Two spring-loaded arms grip the coil in a winding machine, and each swings on one of these. Measure downward from the face that the arm lies on.

That face belongs to a steel holder whose floor is 6 thick, with a 10 mm bore; the part is fixed there and turns with the arm. Nothing may stand above the face. Below, it runs in a lined bush of 10 mm bore, from 6 to 15 down, pressed into a saddle whose underside is 17 down. The arm must not lift off, yet has to come apart for service.

The swing is 13.5 degrees, many times an hour. A spring pushes the arm sideways with up to 250 N, 6 above the face, and the coil adds 50 N the same way, 40 above it. We need 300 a year.

Both pushes act above the holder and are held in the bush below, so this pin bends. About the bush's middle, 10.5 below the face, they add up to 250 × 16.5 + 50 × 50.5 = 6,650 N mm, and on a 10 mm pin that is about 68 MPa. C45 takes that easily and grinds to a good running surface.

It has two diameters. The upper 5.8 mm is 10.03, a press fit in the holder, and ends 0.2 below the arm's face. The rest is 9.96 and runs in the bush with 0.04 of play. Both are turned, then ground in one holding so that they share an axis.

For service I use a clip, not a riveted end. Its groove, 8 across, lies right under the saddle. The bending is taken above it, so the thinner section costs no strength. The pin goes on 3 mm past the saddle to back the clip.

CAD program (OpenSCAD, mm):

```openscad
// Pivot pin.

$fn = 96;

CLIP_T = 1;    // DIN 6799, for a groove of 8: thickness
CLIP_END = 3;  // a shaft's length past the face that its clip bears on
PRESS_FIT = 0.03;
RUNNING_FIT = 0.04;
SADDLE_H = 88;
ARM_H = 105;
PIVOT_BORE = 10;
PIVOT_GROOVE = 8;
PIVOT_PIN_D = [PIVOT_BORE - RUNNING_FIT, PIVOT_BORE + PRESS_FIT];  // in the bush, and in the holder
HOLDER_Z = -6;  // the holder's underside
PIN_TOP = -0.2;
EDGE = 0.4;     // the chamfer of both ends


// The shaft's half section, radius by z.
module shaft_profile() {
    z0 = SADDLE_H - ARM_H - CLIP_END;
    r0 = PIVOT_PIN_D[0] / 2;
    r1 = PIVOT_PIN_D[1] / 2;
    polygon([
        [0, z0],
        [r0 - EDGE, z0],
        [r0, z0 + EDGE],
        [r0, HOLDER_Z],
        [r1, HOLDER_Z],
        [r1, PIN_TOP - EDGE],
        [r1 - EDGE, PIN_TOP],
        [0, PIN_TOP]
    ]);
}


// For a DIN 6799 clip under a bearing's face.
module clip_groove(d, groove, below) {
    wide = CLIP_T + 0.05;
    translate([groove / 2, below - wide])
        square([(d + 1 - groove) / 2, wide]);
}


module pivot_pin() {
    rotate_extrude()
        difference() {
            shaft_profile();
            clip_groove(PIVOT_BORE, PIVOT_GROOVE, SADDLE_H - ARM_H);
        }
}


pivot_pin();
```
